At the ankle of a prosthetic leg this receiver holds the shin tube on the foot's pyramid and lets a fitter tilt the foot 7° each way. Take the centre of the foot's dome as datum: the dome has 25 mm radius and 40 mm diameter, and on it stands a four-sided pyramid from 22.9 to 34.9 mm up, 16 mm across the tip, its faces leaning outward at 15°; four M8 x 14 set screws, tightened to 15 N m, bear on them 29.7 mm up and may stand out by 2 mm at most when the joint is straight. Above sits a 29.97 mm tube, bonded in, its end 41 mm over the datum. Toe-off brings 1,000 N and 121 N m, twist reaches 50 N m, and the place is wet with sweat and rain; 200 a year.

Set screws press hard on small threads here, so I turn the receiver from stainless steel 420 and harden it.

A hollow seat of 25 mm radius rests on the dome. The screw holes slope at 15°, square to the pyramid's faces, so tightening draws the dome into its seat. At 15 N m a screw presses with about 15 / (0.2 x 0.008) = 9.4 kN. Toe-off asks 121 / 0.0304 = 4.0 kN of one, so the joint stays tight. The body is 40 mm across, so the sloping 14 mm screws stand out by only about 1 mm, at their upper edge.

The pocket is 25.5 mm square. Tilted 7°, the pyramid's tip reaches 12.2 mm from the axis, inside the pocket's 12.75.

Above the pocket a shoulder carries the tube's end, and a sleeve 25 mm deep takes the bond. Under 50 N m of twist the adhesive sees about 1.4 MPa. The sleeve is thinned to 32.6 mm outside, to save mass.

The model, in build123d:

```python
"""Lower receiver."""

import math
from build123d import *

DOME_R, DOME_D = 25, 40
PYRAMID = 16
PYRAMID_H = 12
PYRAMID_CORNERS = 20
PYRAMID_SLOPE = 15
PYRAMID_FOOT = math.sqrt(DOME_R**2 - (PYRAMID_CORNERS / 2) ** 2)
SET_SCREW = 8
SET_SCREW_H = 6.8
SET_SCREW_ANGLES = (0, 90, 180, 270)
SEAT_D, RECEIVER_BORE, POCKET, POCKET_R, POCKET_TOP = 35, 22, 25.5, 7, 37.5
SEAT_Z = math.sqrt(DOME_R**2 - (SEAT_D / 2) ** 2)
FLARE, SLEEVE_D, SLEEVE_TOP, TUBE_SEAT = (35, 43), 32.6, 66, 41
TUBE_D = 30


def way(angle):
    return Vector(math.cos(math.radians(angle)), math.sin(math.radians(angle)))


def half_section(points):
    """The half section of a turned shape from (diameter, height) points; a third number is the radius of the arc that ends there."""
    corners = [(0, points[0][1]), *points, (0, points[-1][1])]
    with BuildSketch(Plane.XZ) as section:
        with BuildLine():
            for a, b in zip(corners, corners[1:] + corners[:1]):
                ends = (a[0] / 2, a[1]), (b[0] / 2, b[1])
                if len(b) > 2:
                    RadiusArc(*ends, -b[2])
                elif math.dist(*ends) > 1e-6:
                    Line(*ends)
        make_face()
    return section.sketch


def bore(d, plane, start, end):
    """Cuts a plain hole along a plane's normal."""
    add(Solid.make_cylinder(d / 2, end - start, plane.offset(start)), mode=Mode.SUBTRACT)


SEAT = [(SEAT_D, SEAT_Z), (RECEIVER_BORE, math.sqrt(DOME_R**2 - (RECEIVER_BORE / 2) ** 2), DOME_R)]


def set_screw_plane(angle):
    """Origin where a set screw bears on the pyramid, z outward along the screw."""
    tip = way(angle) * (PYRAMID / 2 - (PYRAMID_H - SET_SCREW_H) * math.tan(math.radians(PYRAMID_SLOPE))) + (0, 0, PYRAMID_FOOT + SET_SCREW_H)
    return Plane(tip, x_dir=way(angle + 90), z_dir=way(angle) - (0, 0, math.tan(math.radians(PYRAMID_SLOPE))))


def pocket_outline():
    with BuildSketch() as outline:
        RectangleRounded(POCKET, POCKET, POCKET_R)
    return outline.sketch


LOWER_OUTSIDE = [(DOME_D - 1.6, SEAT_Z), (DOME_D, SEAT_Z + 0.8), (DOME_D, FLARE[0]), (SLEEVE_D, FLARE[1]), (SLEEVE_D, SLEEVE_TOP - 0.3), (SLEEVE_D - 0.6, SLEEVE_TOP)]
LOWER_INSIDE = [*SEAT, (RECEIVER_BORE, TUBE_SEAT), (TUBE_D + 0.1, TUBE_SEAT), (TUBE_D + 0.1, SLEEVE_TOP - 0.4), (TUBE_D + 0.9, SLEEVE_TOP)]
outside = LOWER_OUTSIDE
inside = LOWER_INSIDE

with BuildPart() as receiver:
    revolve(half_section(outside), Axis.Z)
    revolve(half_section(inside), Axis.Z, mode=Mode.SUBTRACT)
    extrude(pocket_outline(), POCKET_TOP, mode=Mode.SUBTRACT)
    for angle in SET_SCREW_ANGLES:
        bore(SET_SCREW, set_screw_plane(angle), 0, 20)

result = receiver.part
```
